- Opens a robot finger when its cord goes slack; one sits in the knuckle and one in the end joint. 3,000 a year.
- The finger's weight asks 7.3 N mm at the knuckle. Aim for about twice that at the straight joint, to beat friction, and stay under 40 N mm at 90°, because the motor works against it.
- It sits round a bush 3.6 mm across.
- Width along the axis: 5.4 mm in the knuckle, 5.15 mm in the end joint.
- Each segment offers a flat floor 2.9 mm behind the axis, from 4.9 mm to 7.6 mm away from it; nearer the axis it is cut deeper, as room for the coil. On a straight joint the two floors are in line.

A torsion spring fits round the bush and needs no anchor: its two legs simply lie on the floors. I coil it from 0.6 mm spring wire on a mean radius of 2.6 mm, so the outside is at 2.9 mm and the legs leave level with the floors. They are 6.5 mm long and point opposite ways on the straight joint.

Seven coils at 0.62 mm pitch are 4.9 mm wide and fit both joints. Counting the legs as a quarter turn more, the rate is 206,000 x 0.6⁴ / (10.8 x 5.2 x 7.27) = 65 N mm a turn. Fitted with 85° of preload, it gives 15 N mm open and 32 N mm closed.

Closing winds the coil tighter, the right way to load it, and the inside stays clear of the bush. The wire is worked hard: 32 N mm is about 1,500 MPa in bending, so it must be high-tensile wire, and its life is to be tested.

The model, in build123d:

```python
"""Return spring, drawn as fitted on the straight joint. Coiled about z from z = 0; the legs point to -y and +y.
Coil it with the preload let out: free, the upper leg stands 85 degrees from +y, toward +x."""

import math
from build123d import *

WIRE = 0.6
COIL_R = 2.6
COILS = 7
COIL_PITCH = 0.62
LEG = 6.5
ADD = Mode.ADD
CUT = Mode.SUBTRACT


def outline(corners):
    """A face through corners (u, v) or (u, v, radius)."""
    points, turns = [Vector(c[0], c[1]) for c in corners], []
    for k, p in enumerate(points):
        a, b = (points[k - 1] - p).normalized(), (points[(k + 1) % len(points)] - p).normalized()
        radius, half = corners[k][2] if len(corners[k]) > 2 else 0, math.radians(a.get_angle(b)) / 2
        reach = radius / math.tan(half)
        turns.append((p + a * reach, p + (a + b).normalized() * (radius / math.sin(half) - radius), p + b * reach) if radius else (p, None, p))
    edges = []
    for (start, middle, end), following in zip(turns, turns[1:] + turns[:1]):
        edges += [Edge.make_three_point_arc(start, middle, end)] if middle else []
        edges += [Edge.make_line(end, following[0])] if (end - following[0]).length > 1e-6 else []
    face = Face(Wire(edges))
    return face if face.normal_at().Z > 0 else -face


def extruded(axis, sketch, start, end, mode=ADD, at=Location()):
    """Extrudes corners or a sketch along an axis: across x it is drawn in (y, z), across y in (x, z), across z in (x, y)."""
    plane, way = {"x": (Plane.YZ, 1), "y": (Plane.XZ, -1), "z": (Plane.XY, 1)}[axis]
    faces = [outline(sketch)] if isinstance(sketch, list) else sketch.faces()
    place = at * plane.offset(way * start).location
    return extrude([f.moved(place) for f in faces], amount=way * (end - start), dir=Plane(place).z_dir, mode=mode)


def rounds(axis, spots, d, start, end, mode=CUT, at=Location()):
    """Round holes along an axis, or round bosses."""
    with BuildSketch() as circles:
        with Locations(*spots):
            Circle(d / 2)
    return extruded(axis, circles.sketch, start, end, mode, at)


with BuildPart() as spring:
    for k in range(COILS):
        turn = Edge.make_helix(COIL_PITCH, COIL_PITCH, COIL_R, (0, 0, k * COIL_PITCH))
        add(Solid.sweep(Face(Wire.make_circle(WIRE / 2, Plane((COIL_R, 0, k * COIL_PITCH), x_dir=(1, 0, 0), z_dir=(0, 1, 0)))), Wire([turn]), is_frenet=True))
    rounds("y", [(COIL_R, 0)], WIRE, -LEG, 0, ADD)
    rounds("y", [(COIL_R, COILS * COIL_PITCH)], WIRE, 0, LEG, ADD)

result = spring.part
```
